- Passes torque from a lock spindle to the printed part that turns with it, in a prosthetic thumb. Twenty a year.
- Datum: the plate's outer face, inward positive.
- Spindle: a 9.96 mm square, corners rounded to 13.45 mm across. At rest it reaches from −3.4 to 2.5 mm; pressed, it moves 1.7 mm further in. It must slide easily and never come out.
- A fixed steel disc lies 0.2 mm outside the datum.
- The printed nylon part round it is 21 mm across at its narrowest. Behind the plate, a 14 mm chamber takes the pressed square.
- Torque: 1.5 N m either way, from a knock on the thumb.
- Play shows at the thumb's tip, so the fit on the square should be close.

A square hole in nylon would soon wear at its corners, and the thumb would rattle. A steel plate keeps the close fit and spreads the torque over more nylon.

It is laser-cut from 3 mm 304 sheet with the window 0.5 mm small, then broached to 10 mm, 0.04 mm over the square. At 3 mm thick, it holds the resting square over 2.5 mm and the pressed one over its full thickness.

Outside it is 17.8 mm across, which leaves about 1.5 mm of nylon round its pocket. Four notches, 3 mm wide and 1.9 mm deep, key it there. Each takes 1,500 / (4 × 8) ≈ 47 N on 5.7 mm², or 8 MPa, which printed nylon bears.

The notches sit opposite the window's flats, where 2 mm of steel remains. At the window's corners the rim is only 1.8 mm, and a notch would cut through it. The plate is bonded in, centred by the spindle.

CAD program (build123d, mm):

```python
"""Lock plate. Keyed into the part that turns; the spindle's square slides in it, and never leaves it"""

from build123d import *

WINDOW = 10
PLATE_T = 3
PLATE_D = 17.8
NOTCH_W = 3
NOTCH_R = 7
UP = (Align.CENTER, Align.CENTER, Align.MIN)
CUT = Mode.SUBTRACT


def plate_outline(grow=0.0):
    with BuildSketch() as plate:
        Circle(PLATE_D / 2 + grow)
        with PolarLocations(NOTCH_R + grow, 4):
            Rectangle(PLATE_D, NOTCH_W - 2 * grow, align=(Align.MIN, Align.CENTER), mode=CUT)
    return plate.sketch


with BuildPart() as plate:
    extrude(plate_outline(), PLATE_T)
    Box(WINDOW, WINDOW, PLATE_T, align=UP, mode=CUT)

result = plate.part
```
